The rear skin of a small aircraft's pod runs from y 104 back to y -220 (mm from the main spar, heights from the belly), narrowing in an S-curve from a half ellipse 135 half-wide and 166 high to one 55 by 108, where a motor wall 6 mm thick closes it and brings in 20 N of push and 0.42 N·m of twist. It is joined to the floor, whose top is at height 1, to frames at y 97 to 100 and -88 to -85, and to the front skin, 0.8 mm thick, which overlaps it by 7 mm. A wing 59 mm deep with a 300 mm chord, from y 90 to -210 and centred at height 123.5, sinks into its top without touching and bolts to a saddle inside, with a hatch at height 118 ahead of it; twelve a year, outdoors.

The motor's twist is small: across the stern's 110 mm width, 0.42 N·m is a pair of forces of about 4 N, which a 1 mm wall takes easily. What matters is the shape, which curves both ways and has the wing's section cut out of its top. Nylon powder printing makes that without a mould.

The wing's cut-out follows its underside with 0.3 mm of gap, so the wing rests on its saddle and not on the skin. A 1.2 mm rim stiffens the cut edge, and the middle stays open for the bolts and leads. A flange 6 mm wide along the foot is glued to the floor.

At the front a lip 1 mm thick reaches 7 mm under the next skin. It is set in by that skin's 0.8 mm plus 0.1 mm for glue, so the outside runs through flush.

The model, in build123d:

```python
"""Rear shell."""

import math
from functools import cache
from build123d import *

GLUE = 0.1  # bond line
SKIN = 0.8
HALF_SPAN = 800
WING_Z = 388.5
ROOT_DEPTH, TIP_DEPTH = 59, 10
ROOT_CHORD, TIP_CHORD = 300, 140
CAMBER = 0.02
TRAILING_EDGE = 1.2
SPAR_AT = 0.3  # share of the chord
BELLY_Z = 265
POD_W, POD_H = 276, 168
STERN_W, STERN_H = 110, 108
NOSE_Y, CROWN_Y, STERN_Y = 480, 150, -220
NOSE_REACH = 338  # half axis of the nose's ellipse
POD_WALL = 1
POD_SEAM_Y, LAP = 104, 7  # the printer's room sets this seam
CONE_Y = 362
CONE_LUG_Y, CONE_LUG_IN, CONE_LUG = (378, 452), 8, (6.4, 7.5)
DECK_H, RIM_W, RIM_T = 118, 8, 1.2  # the hatch's seat
FLANGE_W = 6
WING_GAP = 0.3
HATCH_HOOKS, HATCH_SCREWS = [(-86, 125), (86, 125)], [(-60, 315), (60, 315)]
EAR_R = 6.3
EAR_T = 3
BOSS_D = 8.6
NOSE_FACE = 2
FLOOR_T = 1
PLY = 3
FRONT_FRAME_Y = 357
FRAME_TOP = 115
SADDLE_H = 84
SIDES = (-1, 1)


def slab(x0, x1, y0, y1, z0, z1):
    """A box between those planes."""
    return Solid.make_box(x1 - x0, y1 - y0, z1 - z0, Plane((x0, y0, z0)))


def rod(d, start, end):
    """A cylinder from one point to another."""
    way = Vector(end) - Vector(start)
    return Solid.make_cylinder(d / 2, way.length, Plane(start, z_dir=way))


def chord(x):
    return ROOT_CHORD + (TIP_CHORD - ROOT_CHORD) * abs(x) / HALF_SPAN


def depth(x):
    return ROOT_DEPTH + (TIP_DEPTH - ROOT_DEPTH) * abs(x) / HALF_SPAN


def foil(x, u, side):
    """A point of the NACA four-digit section at share u of the chord; side 1 is the top, -1 the bottom, 0 the mean line."""
    half = 5 * depth(x) * (0.2969 * math.sqrt(u) - 0.126 * u - 0.3516 * u**2 + 0.2843 * u**3 - 0.1036 * u**4) + u * TRAILING_EDGE / 2
    mean = 4 * CAMBER * chord(x) * (u * (1 - u) - SPAR_AT * (1 - SPAR_AT))
    return Vector(x, chord(x) * (SPAR_AT - u), mean + side * half)


def foil_at(x, y, side):
    return foil(x, SPAR_AT - y / chord(x), side)


def foil_wire(x, inset):
    """The section at x, that far inside the skin."""
    last = 1 - inset / depth(x) if inset > 0 else 1
    shares = [(1 - math.cos(math.pi * k / 14)) / 2 for k in range(1, 12)] + [(0.89 + last) / 2, last]

    def inside(u, side):
        way = (foil(x, u + 1e-4, side) - foil(x, u - 1e-4, side)).normalized()
        return foil(x, u, side) + Vector(0, -way.Z, way.Y) * side * inset

    points = [*(inside(u, 1) for u in shares[::-1]), foil(x, 0, 0) - Vector(0, 1.5 * inset, 0), *(inside(u, -1) for u in shares)]
    steps = [0, 0.8, *range(2, 25), 25.2, 26]
    return Wire([Edge.make_spline(points, parameters=steps), Edge.make_line(points[-1], points[0])])


@cache
def wing_body(stations, inset=0):
    return Solid.make_loft([foil_wire(x, inset) for x in stations], ruled=True)


FAR = 500


def pod_size(y, inset=0):
    """Half width and height of the pod at y, that far inside the skin: an ellipsoid ahead of the crown, an S-curve behind."""
    def skin(y):
        if y > CROWN_Y:
            full = math.sqrt(1 - ((y - CROWN_Y) / NOSE_REACH) ** 2)
            return POD_W / 2 * full, POD_H * full
        full = (1 + math.cos(math.pi * (CROWN_Y - y) / (CROWN_Y - STERN_Y))) / 2
        return (STERN_W + (POD_W - STERN_W) * full) / 2, STERN_H + (POD_H - STERN_H) * full

    return tuple(here - inset * math.hypot(1, ahead - behind) for behind, here, ahead in zip(skin(y - 0.5), skin(y), skin(y + 0.5)))


def pod_half_width(y, height):
    a, b = pod_size(y)
    return a * math.sqrt(1 - (height / b) ** 2)


def pod_stations(y0, y1):
    """Sections from y0 to y1, closer toward the nose."""
    ys = [STERN_Y + (CROWN_Y - STERN_Y) * k / 10 for k in range(10)] + [CROWN_Y + NOSE_REACH * math.sin(k / 9) for k in range(12)]
    return [y0, *([y for y in ys if y0 + 4 < y < y1 - 4] or [(y0 + y1) / 2]), y1]


@cache
def pod_body(y0, y1, inset=0):
    wires = []
    for y in pod_stations(y0, y1):
        a, b = pod_size(y, inset)
        dome = Edge.make_ellipse(b, a, Plane((0, y, 0), (0, 0, 1), (0, 1, 0)), -90, 90)
        wires.append(Wire([dome, Edge.make_line(dome @ 1, dome @ 0)]))
    return Solid.make_loft(wires)


def plan(points):
    """A face in plan: a smooth line through the right side's points (x, y), and its mirror image."""
    with BuildSketch() as face:
        with BuildLine():
            Spline(points)
            Spline([(-x, y) for x, y in points])
            for x, y in (points[0], points[-1]):
                Line((-x, y), (x, y))
        make_face()
    return face.sketch


def wing_room(gap):
    return Pos(0, 0, WING_Z - BELLY_Z) * wing_body((-POD_W, 0, POD_W), -gap)


@cache
def deck_opening():
    """What is open under the hatch and the wing: all but a rim, and ears for the hatch's hooks and screws."""
    edge = [(pod_half_width(y, DECK_H) - RIM_W - more, y) for y, more in ((84, 0), (150, 0), (215, 0), (270, 0), (315, 1), (348, 3), (367, 6))]
    saddle = [(pod_half_width(y, WING_Z - BELLY_Z + foil_at(75, y, -1).Z) - RIM_W - 6, y) for y in (-105, -70, -30, 10, 45)]
    with BuildPart() as opening:
        with BuildSketch(Plane.XY.offset(SADDLE_H)):
            add(plan(saddle + edge))
            with Locations(*HATCH_HOOKS, *HATCH_SCREWS):
                Circle(EAR_R, mode=Mode.SUBTRACT)
        extrude(amount=DECK_H + RIM_T + 0.5 - SADDLE_H)
    return opening.part


CONE_SCREWS = [(side * pod_size(y, CONE_LUG_IN)[0], y) for y in CONE_LUG_Y for side in SIDES]


@cache
def pod_shell(wall):
    """The three sections of the shell in one: open below, at the stern, and under the hatch and the wing."""
    flange_ys = pod_stations(STERN_Y + 2 * PLY + 2, NOSE_Y - 1)
    with BuildPart() as flange:  # lies on the floor
        with BuildSketch():
            with Locations((0, (flange_ys[0] + flange_ys[-1]) / 2)):
                Rectangle(FAR, flange_ys[-1] - flange_ys[0] - 0.2)
            add(plan([(pod_size(y, FLANGE_W)[0], y) for y in flange_ys]), mode=Mode.SUBTRACT)
            with Locations((0, POD_SEAM_Y + LAP / 2)):
                Rectangle(FAR, LAP + 2, mode=Mode.SUBTRACT)
        extrude(amount=FLOOR_T + POD_WALL)
    with BuildPart() as lugs:  # for the nose cone's screws
        with BuildSketch():
            with Locations(*[(x + math.copysign(CONE_LUG_IN, x), y) for x, y in CONE_SCREWS]):
                SlotCenterToCenter(2 * CONE_LUG_IN, CONE_LUG[0])
        extrude(amount=FLOOR_T + CONE_LUG[1])
    with BuildPart() as room:
        add(pod_body(STERN_Y - 1, NOSE_Y - NOSE_FACE, wall))
        add(lugs.part, mode=Mode.SUBTRACT)
        add([*flange.solids(), slab(-FAR, FAR, 0, FAR, DECK_H - RIM_T, FAR), wing_room(WING_GAP + RIM_T)], mode=Mode.SUBTRACT)
        add(slab(-FAR, FAR, -120, 1, DECK_H - RIM_T, FAR), mode=Mode.SUBTRACT)
        add(deck_opening())
        add(slab(-FAR, FAR, FRONT_FRAME_Y - PLY - 2, CONE_Y - 1, FRAME_TOP + GLUE, FAR), mode=Mode.SUBTRACT)  # the bridge on the front frame
        add([rod(BOSS_D, (x, y, DECK_H - 8), (x, y, DECK_H)) for x, y in HATCH_SCREWS], mode=Mode.SUBTRACT)
        add([rod(2 * EAR_R - 0.4, (x, y, DECK_H - EAR_T), (x, y, DECK_H)) for x, y in HATCH_HOOKS], mode=Mode.SUBTRACT)
    with BuildPart() as shell:
        add(pod_body(STERN_Y, NOSE_Y))
        add([slab(-FAR, FAR, -FAR, FAR, -1, FLOOR_T), slab(-FAR, FAR, -120, FAR, DECK_H, FAR), wing_room(WING_GAP)], mode=Mode.SUBTRACT)
        add(room.part, mode=Mode.SUBTRACT)
    return shell.part


def lip(seam, length, inset):
    """Reaches forward from that seam, under the next section's skin."""
    start = seam - 3.5
    with BuildPart() as strip:
        add(pod_body(start, seam + length, inset))
        add(pod_body(start, seam, POD_WALL / 2))
        add(pod_body(start - 1, seam + length + 1, inset + POD_WALL), mode=Mode.SUBTRACT)
        add(slab(-FAR, FAR, -FAR, FAR, FLOOR_T + 2, DECK_H - RIM_T - 2), mode=Mode.INTERSECT)
    return strip.part


with BuildPart() as shell:
    add(pod_shell(POD_WALL))
    split(bisect_by=Plane.XZ.offset(-POD_SEAM_Y), keep=Keep.TOP)
    add(lip(POD_SEAM_Y, LAP, SKIN + GLUE))

result = shell.part
```
